- Lever that lets one road wheel of a small tracked robot rise over bumps against a spring.
- Datum: pivot centre, x forward, z up, in mm, with the wheel at rest.
- Pivot: a greased bush 6.8 across, between a 15 mm washer inside and a 10 mm one outside, whose faces stand 2.2 apart.
- Wheel axle: its root is 8 across and is held by an M4 screw, 26 from the pivot, rearward and 50° below level.
- Spring stud: 3.3 shank before riveting, 14.5 straight above the pivot.
- Swing: 26° in all.
- Worst load: 22 N up at the wheel's centre, 28 outboard of the inner washer. The spring pulls up to 9.6 N.
- Indoor dust; 16,000 needed a year.

Three holes in one plane make this a flat part. At 16,000 a year a compound die pays: it pierces the holes and blanks the outline in one stroke, so they keep their places. The material is 5052-H32, tumbled.

At 2 mm thick, the arm has 0.2 mm of end play between its washers. The wheel's overhang governs its strength. 22 N acting 27 mm from the arm's middle gives 594 N mm. Taken wholly as bending across the narrowest place in its path, the 6.7 mm beside the axle's hole, that is 133 MPa, below a yield of about 190 MPa.

The pivot eye has a 7.5 mm radius, to match the 15 mm washer, and a 7 mm hole that runs on the bush. The axle's eye has a 5.5 mm radius, so the 8 mm root sits wholly on metal. The stud's eye has a 5 mm radius and a 3.4 mm hole, which the shank fills when riveted. Straight tangents join the three.

The part in FreeCAD (millimetres):

```python
"""Swing arm, drawn flat about its pivot: x runs forward, y is the brief's z (up), and z runs through the thickness."""

import math
import FreeCAD as App
import Part
from FreeCAD import Vector

T = 2  # thickness
M4_CLEAR = 4.3
ARM_L, ARM_ANGLE, ARM_LEVER = 26, 50, 14.5  # lever
ARM_RADII = 7.5, 5.5, 5  # round the pivot, the axle and the spring stud
BUSH_HOLE = 7
STUD_HOLE = 3.4


def polar(r, angle, centre=Vector(0, 0, 0)):
    return centre + Vector(r * math.cos(math.radians(angle)), r * math.sin(math.radians(angle)), 0)


ARM_EYES = [Vector(0, 0, 0), polar(ARM_L, 180 + ARM_ANGLE), Vector(0, ARM_LEVER, 0)]  # pivot, axle, spring stud
ARM_HOLES = BUSH_HOLE, M4_CLEAR, STUD_HOLE


def belt_round(circles):
    """The straight runs of a belt laid clockwise round circles (centre, radius): its two ends, for each."""
    runs = []
    for (a, ra), (b, rb) in zip(circles, circles[1:] + circles[:1]):
        normal = math.degrees(math.atan2(b.y - a.y, b.x - a.x) + math.acos((ra - rb) / a.distanceToPoint(b)))
        runs.append((polar(ra, normal, a), polar(rb, normal, b)))
    return runs


def arm_outline():
    eyes = list(zip(ARM_EYES, ARM_RADII))
    runs = belt_round(eyes)
    edges = []
    for i, (centre, r) in enumerate(eyes):
        arrive = runs[i - 1][1]
        leave, end = runs[i]
        # each eye is wrapped by less than half a turn
        middle = centre + ((arrive - centre) + (leave - centre)).normalize() * r
        edges.append(Part.Arc(arrive, middle, leave).toShape())
        edges.append(Part.LineSegment(leave, end).toShape())
    return Part.Face(Part.Wire(edges))


outline = arm_outline()
arm = outline.extrude(Vector(0, 0, T))
for centre, d in zip(ARM_EYES, ARM_HOLES):
    arm = arm.cut(Part.makeCylinder(d / 2, T, centre))

result = arm
Part.show(result)
```
